- Job: close the mouth of a round pot under a mower's tub, hold the alarm sounder in it and let the sound out downward.
- Datum: the pot's mouth, z up into the pot. Bore 44 mm at the mouth, 43.9 mm at 5 mm depth; outside diameter at the mouth 48.4 mm.
- Sounder: sealed, 42 mm diameter, 14 mm high, 18 g, glued down with its face toward the lawn. It needs at least 4 mm of air in front and 80 mm² of opening.
- Load: 18 g at a 10 g knock, about 2 N.
- Room: no more than 4 mm below the mouth.
- Splashing water and grass from below. The sounder and the pot's grommet do the sealing.
- Fitted by hand without tools or screws, 20,000 a year.

With only 2 N to hold, a press fit is enough. The cap is a 2 mm ABS plate, 48.4 mm across to match the pot, with a ring that plugs into the bore. The ring is slightly under 44 mm, and six small ribs on it stand about 0.15 mm proud of the bore's radius. They crush as the cap goes in, so the fit does not depend on the pot's exact size. The ring's end is tapered to find the bore.

The ring is 5.6 mm high, and its end is the sounder's seat. It is 39.2 mm wide inside, so the 42 mm sounder rests on a 1.4 mm ledge with 5.6 mm of air in front. Four slots, 1.8 mm wide and 8 to 20 mm long, give about 99 mm² for the sound and let water drain. The cap moulds in a plain two-part tool.

The model, in build123d:

```python
"""Alarm cap."""

import math
from build123d import *

ALARM_D = 50
ALARM_BORE = 44
ALARM_SEAT = 5.6


def tan(degrees):
    return math.tan(math.radians(degrees))


def polar(r, degrees, centre=(0, 0)):
    return centre[0] + r * math.cos(math.radians(degrees)), centre[1] + r * math.sin(math.radians(degrees))


def oblong(x, y, length, width, r):
    return [(x + i * length / 2, y + j * width / 2, r) for i, j in ((-1, -1), (1, -1), (1, 1), (-1, 1))]


def outline(corners, z=0, grow=0):
    """A closed line through corners (x, y, radius), moved outward by grow."""
    points = [Vector(c[0], c[1], z) for c in corners]
    sense = math.copysign(1, sum(a.X * b.Y - b.X * a.Y for a, b in zip(points, points[1:] + points[:1])))
    turns = []
    for k, p in enumerate(points):
        before, after = (p - points[k - 1]).normalized(), (points[(k + 1) % len(points)] - p).normalized()
        out = Vector(before.Y + after.Y, -before.X - after.X) * (sense / (1 + before.dot(after)))
        p, r = p + out * grow, corners[k][2] if len(corners[k]) > 2 else 0
        if not r:
            turns.append((p, None, p))
            continue
        r = max(r + grow * sense * math.copysign(1, before.cross(after).Z), 0.3)
        half = math.acos(before.dot(after)) / 2
        turns.append((p - before * r * math.tan(half), p + (after - before).normalized() * r * (1 / math.cos(half) - 1), p + after * r * math.tan(half)))
    edges = []
    for (start, middle, end), following in zip(turns, turns[1:] + turns[:1]):
        if middle is not None:
            edges.append(Edge.make_three_point_arc(start, middle, end))
        edges.append(Edge.make_line(end, following[0]))
    return Wire(edges)


def tiers(corners, *levels):
    """A solid on one outline through levels (z, grow)."""
    return Solid.make_loft([outline(corners, z, grow) for z, grow in levels], ruled=True)


def prism(corners, z0, z1, draft=1, grow=0):
    """The outline at z0, narrowing by its draft toward z1."""
    if not draft:
        return Solid.extrude(Face(outline(corners, z0, grow)), (0, 0, z1 - z0))
    return tiers(corners, (z0, grow), (z1, grow - abs(z1 - z0) * tan(draft)))


def lathe(profile, at=(0, 0)):
    """A profile (r, z, radius) turned about the upright through at."""
    return Pos(*at) * Solid.revolve(Face(Plane.XZ * outline(profile)), 360, Axis.Z)


def crush_ribs(at, r, floor, mouth, bite=0.2, outward=False):
    """Six ribs with a lead-in on a seat or a spigot; each bites into what is pressed on at radius r."""
    way = math.copysign(1, mouth - floor)
    profile = [(0, floor - 0.3 * way), (0.82, floor - 0.3 * way), (0.82 - abs(mouth - floor) * tan(0.55), mouth - 1.6 * way), (0.4, mouth - 0.8 * way),
               (0, mouth - 0.8 * way)]
    return [lathe(profile, polar(r + (bite - 0.8) * (1 if outward else -1), a, at)) for a in range(15, 360, 60)]


r, plug = ALARM_D / 2 - 0.8, ALARM_BORE / 2
with BuildPart() as cap:
    add(lathe([(0, -2), (r - 0.3, -2), (r, 0), (plug - 0.06, 0), (plug - 0.12, 5), (plug - 0.6, ALARM_SEAT), (plug - 2.4, ALARM_SEAT), (plug - 2.6, 0, 1), (0, 0)]))
    add(crush_ribs((0, 0), plug, 0, ALARM_SEAT, 0.13, outward=True))
    # the sound's way out
    add([prism(oblong(0, y, length, 1.8, 0.8), -3, 1, 0) for y, length in ((-8, 8), (-4, 12), (0, 16), (4, 20))], mode=Mode.SUBTRACT)

result = cap.part
```
